Lab users want to watch their microtubes while our mixer heats and swirls them. This cover keeps draughts off the tubes, over a block at up to 100 °C. It circles with the block, 3 mm across, at up to 1,800 rpm, and must not rattle or lift. Gloved hands take it off and put it back, with 5 to 10 N.

It stands on a ledge in a plastic collar, inside a recess of 88.8 × 131.8 mm. Eight ribs in the recess leave 87.7 mm across and 130.7 mm lengthwise. The four on the long sides, 45.3 mm from the middle, each swell inward by another 0.2 mm between 0.8 and 1.5 mm above the ledge. Screw heads on the ledge, 2.4 mm high, reach 63.1 mm from the centre lengthwise.

Tubes are up to 45 mm long, and their wells' floors lie 2 mm below the ledge. The machine's height limit is 72 mm above the ledge. It gets wiped with 70% ethanol. Plan for 1,500 a year.

The tubes must stay visible over a 100 °C block, so I mould the lid in tinted clear polycarbonate, which stays stiff at that heat, in a polished tool.

It is 47 mm high with 1.6 mm walls. The ceiling lies 47.4 mm above the well floors, which leaves 2.4 mm over a 45 mm tube. The rim is 87.6 × 130.6 mm outside and clears the screw heads by 0.6 mm.

Weight alone would not hold it down. The lid weighs about 60 g and pulls sideways with 0.06 × 0.0015 × 188.5² = 3.2 N, some 32 mm up. That makes 100 N mm, against 0.6 × 44 = 26 N mm from its weight. So a bead, 0.3 mm proud, runs round the rim. The ribs press on it by 0.25 mm, and it clicks under the four that swell. The thin long walls spring to let it pass.

Two recesses, 1 mm deep and 20 mm high, show gloved fingers where to pinch. They open to the top, so the tool needs no slides, but they have no edge to lift by: friction alone carries the pull. At a friction coefficient of 0.3, a pull of 10 N takes a squeeze of 10 / (2 × 0.3) = 17 N, which is easy for a hand.

CAD program (CadQuery, mm):

```python
"""Lid."""

import cadquery as cq
from math import cos, radians, sin, tan

LID = (87.6, 130.6)
LID_H = 47
LID_WALL = 1.6
LID_R = 2.5
GRIP, GRIP_R, GRIP_DEPTH = (33, 20), 10, 1
BEAD, BEAD_H, BEAD_RAMP = 0.3, 0.8, 0.7  # round the lid's rim


def rounded_rect(width, height, radius):
    return cq.Sketch().rect(width, height).vertices().fillet(radius)


def lid_form(inset):
    form = (
        cq.Workplane("XY")
        .placeSketch(rounded_rect(LID[0] - 2 * inset, LID[1] - 2 * inset, max(LID_R - inset, 1.5)))
        .extrude(LID_H - inset, taper=1)
        .faces(">Z")
        .edges()
        .fillet(0.6)
    )
    if not inset:
        sections = [
            rounded_rect(LID[0] + 2 * grow, LID[1] + 2 * grow, LID_R + grow).moved(cq.Location((0, 0, z)))
            for z, grow in ((0, BEAD), (BEAD_H, BEAD), (BEAD_H + BEAD_RAMP, -0.05))
        ]
        form = form.union(cq.Workplane("XY").placeSketch(*sections).loft(ruled=True))
    grip = (
        cq.Sketch()
        .trapezoid(GRIP[0] + 1.5 + inset, 2 * GRIP[1] + inset, 88, angle=180)
        .vertices("<Y")
        .fillet(GRIP_R + inset / 2)
    )
    for side in (-1, 1):
        x = side * (LID[0] / 2 - LID_H * tan(radians(1)) - GRIP_DEPTH - inset)
        plane = cq.Plane((x, 0, LID_H), (0, side, 0), (side * cos(radians(1)), 0, sin(radians(1))))
        form = form.cut(cq.Workplane(plane).placeSketch(grip).extrude(LID_WALL, taper=-3))
    return form


result = lid_form(0).cut(lid_form(LID_WALL))
```
